This part carries the elbow drive of a robot arm on one side. Its datum is the middle of the arm's knee, on the knee's side face; x runs to the elbow axis at 114.6 mm, z outward. The elbow link, whose rear sweeps 86 round its axis, turns inside z 14. When it is folded right back, its flat top faces the knee, and runs from x 27.6 at y 0 to x 20 at y 50. The reducer's flange seats at z 16: body 64, twelve M3 screws on a 74 circle, 44 N m peak. The motor is 40 square with a pilot of 30, four M4 screws on a 46 circle and a shaft 25 long. It lies through the knee, 124.4 from the elbow axis, with 1.5 of adjustment either way; the belt runs at z 52.7. The knee's face, of radius 56, takes screws and pins. A cover must seal out drips. The links beyond weigh 75 N; 100 a year.

I mill the cheek from a 6061-T6 block, from both sides. A plate from z 16 to 40 spans knee and elbow, and a boss fills the 16 mm down to the knee. The boss ends at x 17, which clears the sweep of the elbow's rear by 11.6 mm. The tightest place is the boss's rounded corner at y 48: with the elbow folded right back, its flat top passes there at 3.3 mm, so the boss can't grow toward the elbow.

Four M5 screws about 40 mm from the knee's middle hold it. With 5 kN each and friction of 0.15 they hold 4 x 5000 x 0.15 x 0.04 = 120 N m, against 44 plus 75 N x 0.115 m = 53. Two 5 mm dowels locate it, one in a hole and one in a slot that points at it, so their distance needn't be exact.

The reducer sits in a 64 mm bore with its threads in the 16 mm floor. The motor's pocket leaves a 4 mm web at z 28, where the shaft just reaches the belt's middle. Slots there let the motor slide 3 mm in all to tension it.

Outside, a tray 8 mm deep leaves a 9 mm rim for the cover's gasket and six M3 threads.

The model, in CadQuery:

```python
"""Upper arm cheek. Here z = 0 is the arm's middle plane, and the knee's side face lies at z = 30: the brief's z is 30 less."""

import math
import cadquery as cq

PITCH = {3: 0.5}
CLEAR = {4: 4.5, 5: 5.5}
LEAD = 0.5  # lead-in chamfer of seats and spigots
SLOT_TRAVEL, SLOT_PLAY = 1, 0.02  # a dowel's slot is so much longer than wide, and so much wider than its dowel
TENSION = 3  # travel of a motor in its slots


def along(r, angle, about=(0, 0)):
    return about[0] + r * math.cos(math.radians(angle)), about[1] + r * math.sin(math.radians(angle))


def circle_of(pcd, count, start=0, about=(0, 0)):
    return [along(pcd / 2, start + 360 * k / count, about) for k in range(count)]


def runs(circles, inset=0):
    """The straight runs of a band laid anticlockwise round circles (x, y, r; hollow where r is negative): start, end, outward angle."""
    found = []
    for (x0, y0, r0), (x1, y1, r1) in zip(circles, circles[1:] + circles[:1]):
        angle = math.degrees(math.atan2(y1 - y0, x1 - x0) - math.acos((r0 - r1) / math.hypot(x1 - x0, y1 - y0)))
        found.append((along(r0 - inset, angle, (x0, y0)), along(r1 - inset, angle, (x1, y1)), angle))
    return found


def contour(circles, z0, z1, inset=0):
    """The slab inside that band, set in by inset."""
    straight = runs(circles, inset)
    band = cq.Workplane("XY", origin=(0, 0, z0)).moveTo(*straight[-1][1])
    for (x, y, r), (_, _, a0), (leave, end, a1) in zip(circles, straight[-1:] + straight[:-1], straight):
        turn = (a1 - a0) % 360 if r > 0 else -((a0 - a1) % 360)
        band = band.threePointArc(along(r - inset, a0 + turn / 2, (x, y)), leave).lineTo(*end)
    return band.close().extrude(z1 - z0)


def on_rim(circles, picks, inset=4.5):
    """Screw places (x, y) in a link's wall, each picked by its run and its share of the way along it."""
    straight = runs(circles, inset)
    return [tuple(a + (b - a) * share for a, b in zip(*straight[k][:2])) for k, share in picks]


def hole(d, z0, z1, at):
    return cq.Workplane("XY", origin=(0, 0, z0)).pushPoints(at).circle(d / 2).extrude(z1 - z0)


def slot(width, travel, z0, z1, at, angle=0):
    return cq.Workplane("XY", origin=(0, 0, z0)).pushPoints(at).slot2D(travel + width, width, angle).extrude(z1 - z0)


def tapped(m, mouth, end, at):
    """A blind thread; its core hole runs two pitches further."""
    return hole(m, mouth, end, at).union(hole(m - PITCH[m], end, end + math.copysign(2 * PITCH[m], end - mouth), at))


HOLLOW_17 = dict(pcd=74, screws=12, body=64)
SERVO_150 = dict(pilot=30, pcd=46, m=4)
BELT_PITCH = 3


def belt_centres(motor_teeth, wheel_teeth, belt_teeth):
    r1, r2 = (n * BELT_PITCH / (2 * math.pi) for n in (wheel_teeth, motor_teeth))
    free = (belt_teeth * BELT_PITCH - math.pi * (r1 + r2)) / 4
    return free + math.sqrt(free**2 - (r1 - r2) ** 2 / 2)


J3_CENTRES = belt_centres(30, 42, 119)

UPPER_ARM = 225
SIDE_WALL = 9

KNEE_AT = (-46, 120)
KNEE_R = 56
KNEE_FLAT = 17
TONGUE_HALF = 30
KNEE_SPAN = math.dist(KNEE_AT, (0, UPPER_ARM))
CHEEK = [(0, 0, KNEE_R), (KNEE_SPAN / 2, -201, -150), (KNEE_SPAN, 0, 54)]
CHEEK_GAP = 46
CHEEK_HALF = 70
CHEEK_COVER_SCREWS = on_rim(CHEEK, [(0, 0.1), (1, 0.9), (2, 0.1), (2, 0.9)]) + [along(KNEE_R - 4.5, 180), along(49.5, 0, (KNEE_SPAN, 0))]
CHEEK_TRAY = 62
J3_FACE = 58
J3_MOTOR, KNEE_ROOM = (KNEE_SPAN - J3_CENTRES, 0), ((-33, 12.5), (-36, 23), 7)
KNEE_SCREWS, KNEE_DOWELS, KNEE_DOWEL_DEEP = [(5, 37), (-22, 33), (-40, -6), (2, -41)], [(-9, 33), (-39.5, 11)], 9

# Blank: the cheek's plate, the knee's boss and the belt's tray
flat_half = math.sqrt(KNEE_R**2 - KNEE_FLAT**2)
boss = (
    cq.Workplane("XY", origin=(0, 0, TONGUE_HALF))
    .moveTo(KNEE_FLAT, flat_half)
    .threePointArc((-KNEE_R, 0), (KNEE_FLAT, -flat_half))
    .close()
    .extrude(CHEEK_GAP - TONGUE_HALF)
    .edges("|Z")
    .fillet(8)
)
cheek = (
    contour(CHEEK, CHEEK_GAP, CHEEK_HALF)
    .union(boss)
    .cut(contour(CHEEK, CHEEK_TRAY, CHEEK_HALF, SIDE_WALL))
    .cut(hole(CLEAR[5], TONGUE_HALF, CHEEK_TRAY, KNEE_SCREWS))
    .cut(tapped(3, CHEEK_HALF, CHEEK_HALF - 7, CHEEK_COVER_SCREWS))
)

# For a pair of dowels: a reamed hole locates the piece on the first, and a slot that points at it clocks the piece on the second.
(dx0, dy0), (dx1, dy1) = KNEE_DOWELS
dowel_angle = math.degrees(math.atan2(dy1 - dy0, dx1 - dx0))
dowel_floor = TONGUE_HALF + KNEE_DOWEL_DEEP
cheek = cheek.cut(hole(5, TONGUE_HALF, dowel_floor, KNEE_DOWELS[:1])).cut(
    slot(5 + SLOT_PLAY, SLOT_TRAVEL, TONGUE_HALF, dowel_floor, KNEE_DOWELS[1:], dowel_angle)
)

(room_x0, room_x1), (room_y0, room_y1), room_r = KNEE_ROOM
room = (
    cq.Workplane("XY", origin=((room_x0 + room_x1) / 2, (room_y0 + room_y1) / 2, TONGUE_HALF))
    .rect(room_x1 - room_x0, room_y1 - room_y0)
    .extrude(J3_FACE - TONGUE_HALF)
    .edges("|Z")
    .fillet(room_r)
)
cheek = cheek.cut(room)

# Window and slots, along which a motor slides to tension its belt. The pulley is set on its shaft beforehand, and passes the window.
motor_holes = circle_of(SERVO_150["pcd"], 4, 45, J3_MOTOR)
cheek = cheek.cut(hole(SERVO_150["pilot"] + 4, J3_FACE, CHEEK_TRAY, [J3_MOTOR])).cut(
    slot(CLEAR[SERVO_150["m"]], TENSION, J3_FACE, CHEEK_TRAY, motor_holes)
)

# A bore with a lead-in at its mouth
seat_r = HOLLOW_17["body"] / 2
seat = (
    cq.Workplane("XZ", origin=(KNEE_SPAN, 0, 0))
    .polyline([(0, CHEEK_GAP), (seat_r + LEAD, CHEEK_GAP), (seat_r, CHEEK_GAP + LEAD), (seat_r, CHEEK_TRAY), (0, CHEEK_TRAY)])
    .close()
    .revolve(360, (0, 0, 0), (0, 1, 0))
)
flange_holes = circle_of(HOLLOW_17["pcd"], HOLLOW_17["screws"], 180 / HOLLOW_17["screws"], (KNEE_SPAN, 0))
cheek = cheek.cut(seat).cut(tapped(3, CHEEK_GAP, CHEEK_GAP + 10, flange_holes))

result = cheek
```
